This rail carries one end of an extension table's frame. It stands on edge across a base plate, and the same piece should serve both ends: two per table, 600 a year.

Take the middle of the rail's foot, on the plate's top, as datum. The plate is 36 mm thick and about 220 mm wide here, with 9 mm holes at ±80 mm. Two long rails, 22 mm thick and reaching from 67 to 117 mm up, cross your ends with their inner faces at ±472 mm. A pivot block is screwed to the inner face by two 4 mm screws, 295 and 333 mm to one side and 87 mm up.

Parts of the sliding top sweep over the rail: 116 mm up in general, but only 100 mm up between 115 and 185 mm from the middle.

Either end can be pressed down with 600 N. The rail is seen from low seats beside dark-brown wood. Heated rooms.

I treat the rail as two cantilevers reaching out from the plate, so it is deep in the middle and shallow at the ends. It is walnut, 22 mm thick, routed in outline and varnished, with the grain along its 944 mm.

The middle is 96 mm high, 4 mm below the lowest sweeping parts. From 195 to 245 mm out the top edge climbs to 114 mm, while the lower edge tapers up to leave 47 mm at the ends. Beyond the foot, the hardest-worked section is at the dip, 195 mm out and 78 mm deep: 600 × 0.277 = 166 Nm gives 7.5 MPa, small for walnut along the grain.

Screws alone hold poorly in end grain, so each end has bores for two 10 mm dowels with a screw pilot between them. At the foot, 9 mm bores meet 12.2 mm cross bores 35 mm up, for M8 bolts into barrel nuts that can be undone again and again. The pivot block's pilots go right through, so one piece fits both ends.

CAD program (CadQuery, mm):

```python
"""Cross rail, drawn at its height in the table: z = 0 is the floor, and the middle of the foot is at (0, 0, 620)."""

import cadquery as cq

HEIGHT, RADIUS, TOP_T = 762, 686, 22
FOLD_Y = -190  # where the table's extra leaf, which turns on the pivot blocks, folds in two
UNDER = HEIGHT - TOP_T
LONG_L = RADIUS - FOLD_Y
PILOT_4 = 2.8
PILOT_5 = 3.5
PAD_T = 3
RAIL_T = 22
LONG_RAIL_H = 50
WELL_Y = 472
FRAME_TOP = UNDER - PAD_T
FRAME_LOW = FRAME_TOP - LONG_RAIL_H
CROSS_TOP = FRAME_TOP - 3
CROSS_END = 50  # straight part before the taper
JOINT_Z, JOINT_PITCH, JOINT_SCREW = (FRAME_LOW + CROSS_TOP) / 2, 13, 60  # a screw between two dowels
DOWEL_D, DOWEL_L, DOWEL_FACE = 10, 40, 14  # DOWEL_FACE: the length that enters a board's face
BOLT_L = 80
BOLT_HOLE = 9
BARREL_HOLE = 12.2
BARREL_IN = 35
HUB_TOP = 620
HUB_T = 18
HUB_W = 310
HUB_H = 2 * HUB_T
HUB_END_W = 220
HUB_BOLT_Y = 80
BEVEL_R = 20
TOP_BATTEN_W = 70
TOP_BATTEN_T = 20
TOP_BATTEN_Y = 150
DIP_Y, DIP_Z = TOP_BATTEN_Y + TOP_BATTEN_W / 2 + 10, UNDER - TOP_BATTEN_T - 4  # the cross rails dip under them
PIVOT_Y, PIVOT_DROP = (FOLD_Y - LONG_L / 2) / 2, 13  # the pivot block's middle, and how far its pivot lies below the table top
PIVOT_Z = UNDER - PIVOT_DROP
BLOCK_SCREW_Y = 19
BRACKET_SCREW_DROP = 20
BOTH = (-1, 1)

side = [(HUB_END_W / 2, HUB_TOP), (WELL_Y - CROSS_END, FRAME_LOW), (WELL_Y, FRAME_LOW), (WELL_Y, CROSS_TOP), (DIP_Y + CROSS_END, CROSS_TOP), (DIP_Y, DIP_Z)]
rail = (
    cq.Workplane("YZ")
    .polyline(side + [(-y, z) for y, z in reversed(side)])
    .close()
    .extrude(RAIL_T / 2, both=True)
    .edges("|X")
    .filter(lambda e: HUB_W / 2 < abs(e.Center().y) < WELL_Y - 1)
    .fillet(BEVEL_R)
)

barrel_holes = (
    cq.Workplane("YZ")
    .pushPoints([(s * HUB_BOLT_Y, HUB_TOP + BARREL_IN) for s in BOTH])
    .circle(BARREL_HOLE / 2)
    .extrude(RAIL_T / 2, both=True)
)
bolt_holes = (
    cq.Workplane("XY", origin=(0, 0, HUB_TOP))
    .pushPoints([(0, s * HUB_BOLT_Y) for s in BOTH])
    .circle(BOLT_HOLE / 2)
    .extrude(BOLT_L - HUB_H + 2)
)
bracket_holes = (
    cq.Workplane("YZ")
    .pushPoints([(PIVOT_Y + s * BLOCK_SCREW_Y, PIVOT_Z - BRACKET_SCREW_DROP) for s in BOTH])
    .circle(PILOT_4 / 2)
    .extrude(RAIL_T / 2, both=True)
)
rail = rail.cut(barrel_holes).cut(bolt_holes).cut(bracket_holes)

for s in BOTH:
    end = cq.Workplane("XZ", origin=(0, s * WELL_Y, 0))
    dowel_holes = (
        end.pushPoints([(0, JOINT_Z + t * JOINT_PITCH) for t in BOTH])
        .circle(DOWEL_D / 2)
        .extrude(s * (DOWEL_L - DOWEL_FACE + 1))
    )
    screw_hole = end.center(0, JOINT_Z).circle(PILOT_5 / 2).extrude(s * (JOINT_SCREW - RAIL_T + 1))
    rail = rail.cut(dowel_holes).cut(screw_hole)

result = rail
```
